- Closes the back of a mains-powered bench instrument, carries its exhaust fan and must be earthed. It comes off for service.
- Datum: bench z = 0, middle x = 0.
- Housing: a cast recess 1.5 deep, 418 wide above z = 86 and 402 wide below z = 78, with its top at z = 468 and top corners of 38 radius. It varies by 0.3%. M3 threads at (±203, 170), (±203, 320) and (±110, 462).
- Base plate: aluminium, earthed, underside at z = 10, top at z = 16, with M4 threads from below at x = ±100, 12 in from the instrument's rear face.
- Fan: 80 x 80, centred at z = 340, M4 holes 71.5 apart. Fingers must stay out of it.
- 300 a year.

A flat cover with one fold does all of this. It is laser cut from 1.5 mm DC01 steel, folded and powder coated, and it fills the recess flush.

The outline stays 1.2 inside the recess at the sides and 1.6 at the top, and the M3 screws pass 5.5 holes under large washers, or 6 holes for the top two. Together these take up the casting's variation. The top needs more than the sides because the flange fixes the panel's height: 0.3% of the 452 from the base plate's top to the recess's top is 1.36, which a gap of 1.2 would miss by 0.16. The top two screws can move 1.38, where 5.5 holes would allow 1.25 and 6 holes allow 1.5. On the largest castings the top gap grows to 2.96, which is 0.95 more than the ledge behind it covers: a slit too narrow for a finger.

A flange 300 wide folds forward under the base plate. Two M4 screws clamp it there, and toothed washers cut through the coating, so the panel is earthed whenever it is fitted, with no wire to forget.

The fan guard is cut into the sheet: ten slots 4 high at 7 pitch, within a 78 circle. They keep fingers out and leave about 2,500 mm² open. That saves a separate grille.

CAD program (OpenSCAD, mm):

```openscad
// Rear panel. x runs from the middle, y up from the bench (the brief's z), and z forward into the instrument from the panel's inner face.

$fn = 96;
eps = 0.01;

function grid(dx, dy) = [for (i = [-1, 1], j = [-1, 1]) [i * dx / 2, j * dy / 2]];
function row(count, pitch, middle = 0) = [for (k = [0 : count - 1]) middle + (k - (count - 1) / 2) * pitch];
function arc(x, y, r, from, to, steps = 24) =
    [for (k = [0 : steps]) let (a = from + (to - from) * k / steps) [x + r * cos(a), y + r * sin(a)]];

SIDES = [-1, 1];
CLEAR_4 = 4.5;
CAST_HOLE = 5.5;  // screw holes under washers, with room for the casting's variation
TOP_HOLE = 6;  // the top two, whose screws move furthest from the flange
CAST_GAP = 0.8;  // the panel's edge keeps 1.5 times this from the recess
TOP_DROP = 0.4;  // and this much more at the top, as the flange fixes the panel's height
WIDTH = 422;
DEPTH = 422;
HEIGHT = 470;
CORNER = 40;
WALL = 4;
FOOT_H = 10;
BASE_T = 6;
FLOOR = FOOT_H + BASE_T;
STEP = 8;
STEP_Z = 85;
RIM = 2;
REAR_T = 1.5;
REAR_SCREWS = [
    for (s = SIDES, p = [[WIDTH / 2 - 2 * WALL, 170], [WIDTH / 2 - 2 * WALL, 320], [110, HEIGHT - 2 * WALL]])
        [s * p[0], p[1]]
];
BOND_SCREWS = [for (s = SIDES) [s * 100, 410]];
FAN_Z = 340;
FAN_HOLES = grid(71.5, 71.5);
FLANGE_W = 300;
FLANGE_H = 18;

module bore(d, depth) {
    translate([0, 0, -depth - eps])
        cylinder(d = d, h = depth + 2 * eps);
}

module slot(length, width) {
    hull()
        for (s = SIDES)
            translate([s * (length - width) / 2, 0])
                circle(d = width);
}

module rear_outline(inset) {
    x = WIDTH / 2 - inset;
    z = STEP_Z + inset / 2;
    r = CORNER - inset + TOP_DROP;  // rounder, so that the corners clear the smallest castings too
    right = concat(
        [[x - STEP, FLOOR], [x - STEP, z - STEP], [x, z]],
        arc(x - r, HEIGHT - inset - TOP_DROP - r, r, 0, 90, 48)
    );
    left = [for (i = [len(right) - 1 : -1 : 0]) [-right[i][0], right[i][1]]];
    polygon(concat(right, left));
}

// flange under the base, which earths the panel
module flange() {
    lap = 1;  // runs into the panel
    rotate([90, 0, 90])
        linear_extrude(FLANGE_W, center = true)
            polygon(concat(
                [[FOOT_H - REAR_T, FLANGE_H]],
                arc(FOOT_H + REAR_T, REAR_T, 2 * REAR_T, 180, 270),
                [[FLOOR + lap, -REAR_T], [FLOOR + lap, 0]],
                arc(FOOT_H + REAR_T, REAR_T, REAR_T, 270, 180),
                [[FOOT_H, FLANGE_H]]
            ));
}

module rear() {
    difference() {
        union() {
            flange();
            translate([0, 0, -REAR_T])
                linear_extrude(REAR_T)
                    difference() {
                        rear_outline(RIM + 1.5 * CAST_GAP);
                        for (z = row(10, 7))
                            translate([0, FAN_Z + z])
                                slot(round(2 * sqrt(pow(38, 2) - pow(z, 2))), 4);  // fan guard
                    }
        }
        for (p = REAR_SCREWS)
            translate([p[0], p[1], 0])
                bore(p[1] > HEIGHT - CORNER ? TOP_HOLE : CAST_HOLE, REAR_T);
        for (p = FAN_HOLES)
            translate([p[0], FAN_Z + p[1], 0])
                bore(CLEAR_4, REAR_T);
        for (p = BOND_SCREWS)
            translate([p[0], FOOT_H, DEPTH - REAR_T - p[1]])
                rotate([-90, 0, 0])
                    bore(CLEAR_4, REAR_T);
    }
}

rear();
```
